Two cable glands enter a terminal box through its side wall, which is only 1 mm thick and has one large opening. This part covers the opening and carries the glands, so that they can be fitted on the bench.

- Opening: 30 wide and 85 high (mm), its centre 71.5 above the mounting surface.
- Fixing: M4 holes in the wall on 43 × 91, centred on the opening's width, 68 above the surface. Two diagonal screws are used.
- Glands, on the same vertical line: M20 × 1.5 at 45 above the surface, M16 × 1.5 at 102. Holes 0.3 larger than the thread.
- Gland threads are 6 long and take locknuts 3 thick.
- The box, with its lid, ends 27.5 from the line and reaches from 16 to 120 in height.
- It takes the pull on both cables and must earth both glands.

Cable pull bends this plate across the opening, so I make it 1.5 mm thick. With a 3 mm locknut that still leaves 1.5 mm of the 6 mm gland thread. Bare galvanised steel gives the glands and screws an earthed contact. The part is a flat laser blank with no bends.

The outline is 54 × 101 mm with 4 mm corners. It overlaps the opening by 12 mm at the sides, 11.5 mm below and 4.5 mm above, and stays within the box's end and height.

The gland holes are 20.3 and 16.3 mm. They lie 57 mm apart, which keeps the two glands and their cables clear of each other.

All four corners have a 4.5 mm hole, although two diagonal screws hold the plate. The plate is then symmetrical about its vertical line and the screws fit on either diagonal.

The model, in CadQuery:

```python
"""Gland plate, drawn flat.

The origin is the middle of the face against the wall, 68 above the mounting surface.
Y points up and Z out of the box.
"""

import cadquery as cq

THICK = 1.5
CLEAR = {3: 3.4, 4: 4.5, 5: 5.5}  # clearance holes, ISO 273
GLAND_PLATE_Z = 68
GLAND_PLATE = (54, 101)
GLAND_PLATE_R = 4
GLAND_SCREWS = (43, 91)
POWER_Z, POWER_D, SIGNAL_Z, SIGNAL_D, GLAND_PLAY = 45, 20, 102, 16, 0.3  # EN 60423 M20 and M16 x 1.5

plate = (
    cq.Workplane("XY")
    .box(*GLAND_PLATE, THICK, centered=(True, True, False))
    .edges("|Z")
    .fillet(GLAND_PLATE_R)
)

screws = cq.Workplane("XY").rarray(*GLAND_SCREWS, 2, 2).circle(CLEAR[4] / 2).extrude(THICK)
plate = plate.cut(screws)

for z, d in ((POWER_Z, POWER_D), (SIGNAL_Z, SIGNAL_D)):
    gland = cq.Workplane("XY").center(0, z - GLAND_PLATE_Z).circle((d + GLAND_PLAY) / 2).extrude(THICK)
    plate = plate.cut(gland)

result = plate
```
